Make the outer case for a prosthetic knee's electronics, 1,000 a year. It sits on the damper's flange, 50 mm wide; x across, y up the damper from its lower pivot, z outward from the flange.
- Rim: on 1 mm foam, squeezed to 0.65, from y 75 to 140.5.
- Inside: a cell 34 wide, y 82 to 129, z 2 to 12, then its protection board, 27 wide, to y 133.5 and up to z 5.6; a board 33 wide, y 82 to 119, its top at z 14.2, with parts 3.7 high.
- Four M2 posts at x ±20.3, y 93 and 115, carry the board's ears; the same screws hold case and board.
- Below: laps a motor cover's neck, 32.4 wide and 13.2 high, over 1.1 mm of foam.
- On the centre line of its back: an 8 mm button at y 88; an M3 insert at y 105 for a trim plate; a beeper at y 112.8, behind a waterproof vent membrane, 13 × 7 mm, stuck to the roof inside; a 6.5 mm charging socket at y 135.7, z 6.8 to 10, for a 9 mm plug; and a soft flap's tail, 1.5 thick, under the plate at y 118 to 126.
- Rain, splashes, knocks.

Splash-proofing favours one shell that seals on foam all round. It is moulded in PC-ABS, which stands knocks, with 1.6 mm walls. The sides have 1.5 degrees of draft, the round bosses and wells 0.6 to 1 degree, and only the short holes and the flap's shallow recess are straight, so the mould opens in one straight pull.

The main body is 40 mm wide and rises 20.5 above the flange. Its roof inside lies at z 18.9, 1 mm above the tallest parts. The insert's boss hangs down to z 15.5 and the flap's recess to z 17.8, so the board may carry parts only up to 1 mm high under the boss, and up to 3.3 mm under the recess. Lower lobes widen it to 50 mm, where the four posts stand. The back slopes down from y 122.

Bosses reach down to the board at z 14.2, so each M2 screw clamps case and board on its post. The heads sink into 4.3 mm wells. Their holes lie inside the foam's ring, where rain would creep past bare heads to the board, so each screw goes in with a bead of neutral, alkoxy-cure silicone under its head. Unlike the acetic and oxime kinds, it attacks neither the PC-ABS nor the board's copper, and tightening squeezes it thin, so the head still clamps. Each time the case comes off, the old silicone is cleaned away and a fresh bead laid.

The charging socket's face is flush with the floor of a 9.6 mm well, which guides the plug. A T-shaped recess holds the flap's tail, and the trim plate traps it. A 10 × 4 mm slot lets the beeper's sound out, and the membrane behind it keeps rain out. The button's rim and the charging socket are glued in, which seals their holes.

The model, in build123d:

```python
"""Module housing."""

import functools
import math
from build123d import *

CLEAR = {1.6: 1.8, 2: 2.2, 3: 3.4, 5: 5.5, 6: 6.6, 10: 10.5}
BARREL_W = 36
VALVE_X = 9
VALVE_AT = -24
MOTOR_D = 10
MODULE_Z = 0.65
MODULE_Y, MODULE_H, MODULE_WALL, MODULE_DRAFT = (75, 140.5), 20.5, 1.6, 1.5
MODULE_PLAN = [(20, MODULE_Y[0]), (20, 130), (15.5, MODULE_Y[1])]  # half width, y
CREASE_Y, SLOPE = 122, 29.5
MODULE_SIDE = [(69.5, 10), (80, MODULE_H), (CREASE_Y, MODULE_H), (CREASE_Y + 30, MODULE_H - 30 * math.tan(math.radians(SLOPE)))]  # y, z
LOBE_W, LOBE_Y, LOBE_R = 50, (84, 127), 4
LOBE_SIDE = [(76, 8), (92, 18.5), (135, 18.5)]
MOTOR_Z = -VALVE_AT - BARREL_W / 2
MOTORS = (VALVE_X + MOTOR_D / 2, MOTOR_Z + MOTOR_D / 2, MOTOR_D / 2)
NECK_GAP = 0.6
TAPE_GAP = 1.1
POSTS, POST_H = [(x, y) for x in (-20.3, 20.3) for y in (93, 115)], 13
LID_BOSS, LID_WELL = 6.4, 4.3  # four sunk screws hold housing and board on the posts, with silicone under their heads against rain
BOARD_T = 1.2
BOARD_TOP = POST_H + BOARD_T
BUTTON_Y = 88
BUTTON_D = 8
COVER_SCREW_Y = 105
COVER_INSERT = 3
SOUND_PORT = (10, 4)
SOUND_Y = 112.8
FLAP_W = 15
TAIL_W, TAIL_Y, TAIL_T = 8, (117.8, 120.3, 126), 1.5  # the flap's T-shaped tail lies in a recess under the trim plate
CHARGE_Y, CHARGE_D, CHARGE_Z, CHARGE_WELL = 135.7, 6.5, (6.8, 10), 9.6  # flush with the floor of a well that takes the 9 mm plug


def mirrored(half):
    """The corners of an outline that is the same on both sides of x = 0, from its right half."""
    return [*half, *((-x, y) for x, y in half[::-1])]


def under(side, drop=0.0):
    """All that lies under a side outline (y, z) of the module, or under the same moved inward by drop."""
    with BuildPart() as slab:
        with BuildSketch(Plane.YZ):
            Polygon((side[0][0], -20), (side[-1][0], -20), *side[::-1], align=None)
            if drop:
                offset(amount=-drop, kind=Kind.INTERSECTION)
        extrude(amount=40, both=True)
    return slab.part


def arch(size, gap, y):
    """The section round the two motors at y, gap larger, with drafted sides."""
    half, top, corner = (v + gap for v in size)
    with BuildSketch(Plane.XZ.offset(-y)) as sketch:
        Polygon(*mirrored([(half, MODULE_Z), (half - (top - MODULE_Z) * math.tan(math.radians(1)), top)]), align=None)
        fillet(sketch.vertices().sort_by(Axis.Y)[-2:], corner)
    return sketch.sketch


@functools.cache
def module_body(wall=0.0):
    """The module's drafted outside, or the room inside it."""
    lobe = [(LOBE_W / 2, y) for y in LOBE_Y]
    with BuildPart() as module:
        for plan, side, edge in ((MODULE_PLAN, MODULE_SIDE, 2.5), (lobe, LOBE_SIDE, 2.2)):
            with BuildPart():
                with BuildSketch(Plane.XY.offset(MODULE_Z)) as sketch:
                    Polygon(*mirrored(plan), align=None)
                    offset(amount=-wall, kind=Kind.INTERSECTION)
                    fillet(sketch.vertices(), LOBE_R - wall)
                extrude(amount=MODULE_H + 2, taper=MODULE_DRAFT)
                add(under(side, wall), mode=Mode.INTERSECT)
                roof = [f for f in faces() if f.normal_at().Z > 0.5]
                fillet([e for f in roof for e in f.edges() if sum(any(e.is_same(o) for o in g.edges()) for g in roof) == 1], edge - wall)
    return module.part


def flap_tail(play=0.0, deeper=0.0):
    """The flap's tail; with play, its recess in the housing."""
    head, neck = FLAP_W / 2 + play, TAIL_W / 2 + play
    with BuildPart() as tail:
        with BuildSketch():
            Polygon(*mirrored([(head, TAIL_Y[0] - play), (head, TAIL_Y[1] + play), (neck, TAIL_Y[1] + play), (neck, TAIL_Y[2] + play)]), align=None)
        extrude(amount=MODULE_H)
        add(under(MODULE_SIDE), mode=Mode.INTERSECT)
        add(under(MODULE_SIDE, TAIL_T + deeper), mode=Mode.SUBTRACT)
    return tail.part


@functools.cache
def module_room():
    """The room inside the module, round its bosses."""
    with BuildPart() as room:
        add(module_body(MODULE_WALL))
        extrude(arch(MOTORS, NECK_GAP + MODULE_WALL + TAPE_GAP, MODULE_Y[0] - 1), LOBE_R + 2, dir=(0, 1, 0))  # over the motor cover's neck
        for (x, y), d, z in (*((spot, LID_BOSS, BOARD_TOP) for spot in POSTS), ((0, COVER_SCREW_Y), 7.2, MODULE_H - COVER_INSERT - 2),
                             ((0, CHARGE_Y), CHARGE_WELL + 2.6, CHARGE_Z[0] + 0.6)):
            with Locations((x, y, z)):
                Cone(d / 2, d / 2 + 0.3, 20, align=(Align.CENTER, Align.CENTER, Align.MIN), mode=Mode.SUBTRACT)
        add(flap_tail(1.2, 1.2), mode=Mode.SUBTRACT)
    return room.part


def module_openings():
    """Holes and recesses in the module's back."""
    with BuildPart() as holes:
        with BuildSketch():
            with Locations((0, SOUND_Y)):
                SlotOverall(*SOUND_PORT)
            with Locations((0, BUTTON_Y)):
                Circle(BUTTON_D / 2)
        extrude(amount=MODULE_H + 2)
        for y, z, d in ((COVER_SCREW_Y, MODULE_H - COVER_INSERT - 1, 3.87), (CHARGE_Y, CHARGE_Z[0], CHARGE_D + 0.04), (CHARGE_Y, CHARGE_Z[1], CHARGE_WELL)):  # drafted seats
            with Locations((0, y, z)):
                Cone(d / 2, d / 2 + 0.15, 15, align=(Align.CENTER, Align.CENTER, Align.MIN))
        with Locations(*((x, y, BOARD_TOP) for x, y in POSTS)):
            Cylinder(CLEAR[2] / 2 + 0.05, MODULE_WALL, align=(Align.CENTER, Align.CENTER, Align.MIN))
            with Locations((0, 0, MODULE_WALL)):
                Cone(LID_WELL / 2, LID_WELL / 2 + 0.12, 7, align=(Align.CENTER, Align.CENTER, Align.MIN))
        add(flap_tail(0.1))
    return holes.part


with BuildPart() as housing:
    add(module_body())
    add([module_room(), module_openings()], mode=Mode.SUBTRACT)

result = housing.part
```
